- A pull-out shelf above the waste containers of a laboratory instrument, for setting down a cap or small bottle of up to 3 kg.
- Coordinates in mm: x from mid-width, y forward from the cabinet's rear, z up from its underside.
- It slides on two fixed runners: support faces at z 470, x 185 to 201 on each side, y 180 to 580.
- Each runner's web, at x 201, has a slot 8 high on z 480, from y 266.5 to 493.5. A 7 mm screw head on the shelf runs in it and gives 220 travel.
- It passes through an opening in the cabinet front (y 586), 404 wide, z 469 to 489.
- Shut, its front is flush with the door at y 610. The door's upper edge is at z 442.
- A 20 N magnet, 14 across, faces forward at x 0, y 199, z 480 and must hold the shelf shut.
- Worst load: 30 N on the front edge, fully out.
- Drips of buffer, ethanol and oil; wiped with 70% ethanol.
- Yearly need: 250.

Stainless steel 430 suits both demands on the material: it can stay bare under ethanol and drips, and it is magnetic. The common grade 304 would hardly be held by the catch. The sheet is 1.21 mm, turret punched, folded and passivated.

Fully out, the front edge stands 250 mm beyond the runners. A flat sheet 400 mm wide has a second moment of 59 mm⁴, and 30 N would bend it about 13 mm. Side flanges 18 mm high raise that to about 4,050 mm⁴, and the overhang then bends only 0.2 mm. They still pass the 20 mm opening with 1 mm above and below.

The rear flange is as high, and gives the 14 mm magnet a full face. The side flanges also carry the two stop screws, in extruded M4 collars at y 270, so that the heads meet the slot ends at both ends of the travel.

In front the sheet turns down 12 mm below the shelf as a grip. Fingers have about 23 mm behind this lip. A square sheet edge could cut the fingers that pull on it, so the lip's lower edge has a 0.3 mm chamfer on both sides.

The part in build123d (millimetres):

```python
"""Work surface."""

from build123d import *

LEFT = Rot(0, -90, 0)
RIGHT = Rot(0, 90, 0)
UNDER = (Align.CENTER, Align.CENTER, Align.MAX)


def on(frames, places):
    """The places, repeated in each frame."""
    frames, places = (v if isinstance(v, list) else [v] for v in (frames, places))
    return [frame * place for frame in frames for place in places]


def both(v):
    return -v, v


T = 1.21  # sheet thickness
COLLAR = 1.2  # height of an extruded, tapped collar
D = 586
DOOR_Y = 610
SHELF_W, SHELF_Z, SHELF_H, SHELF_TRAVEL, RUNNER_Y = 400, 470, 18, 220, 380
SHELF_SCREWS = [Pos(s * SHELF_W / 2, RUNNER_Y - SHELF_TRAVEL / 2, SHELF_Z + 10) * way for s, way in ((1, RIGHT), (-1, LEFT))]
ROOF_Y = 175


def prism(axis, points, start, end, radii=()):
    """An outline drawn along x (y, z), y (x, z) or z (x, y); radii: pairs of corner and radius."""
    plane = {"x": Plane.YZ.offset(start), "y": Plane.XZ.offset(-end), "z": Plane.XY.offset(start)}[axis]
    with BuildPart() as body:
        with BuildSketch(plane) as outline:
            Polygon(*points, align=None)
            for corner, radius in radii:
                fillet(outline.vertices().sort_by_distance((*corner, 0))[0], radius)
        extrude(amount=end - start, dir=plane.z_dir)
    return body.part


def fold(axis, points, t, start, end, radius=None):
    """Sheet folded square along one face's line; the metal lies to the left of the line."""
    line, radius = [Vector(p) for p in points], radius or t
    left = [Vector(), *((b - a).normalized().rotate(Axis.Z, 90) * t for a, b in zip(line, line[1:])), Vector()]
    other = [p + a + b for p, a, b in zip(line, left, left[1:])]
    radii = []
    for k in range(1, len(line) - 1):
        outer, inner = (line[k], other[k]) if left[k].cross(left[k + 1]).Z > 0 else (other[k], line[k])
        radii += [((outer.X, outer.Y), radius + t), ((inner.X, inner.Y), radius)]
    add(prism(axis, [(p.X, p.Y) for p in line + other[::-1]], start, end, radii))


def collars(places, m, grip, t):
    """Extruded and tapped holes in a sheet that lies grip under the screws' heads."""
    with Locations(on(places, Pos(0, 0, -grip))):
        Cylinder((m + t) / 2, t + COLLAR, align=UNDER)
        Cylinder(m / 2, t + COLLAR, align=UNDER, mode=Mode.SUBTRACT)


half, back = SHELF_W / 2, ROOF_Y + DOOR_Y - D
with BuildPart() as piece:
    fold("y", [(-half, SHELF_Z + SHELF_H), (-half, SHELF_Z), (half, SHELF_Z), (half, SHELF_Z + SHELF_H)], T, back + 2 * T, DOOR_Y - 5)
    fold("x", [(back, SHELF_Z + SHELF_H), (back, SHELF_Z), (D, SHELF_Z)], T, *both(half - 2 * T))  # a magnet holds it in by this flange
    fold("x", [(DOOR_Y, SHELF_Z - 12), (DOOR_Y, SHELF_Z + T), (D, SHELF_Z + T)], T, *both(half - 4))
    chamfer(piece.edges().filter_by(Axis.X).group_by(Axis.Z)[0], 0.3)  # fingers pull on the lip's lower edge
    collars(SHELF_SCREWS, 4, 0, T)

result = piece.part
```
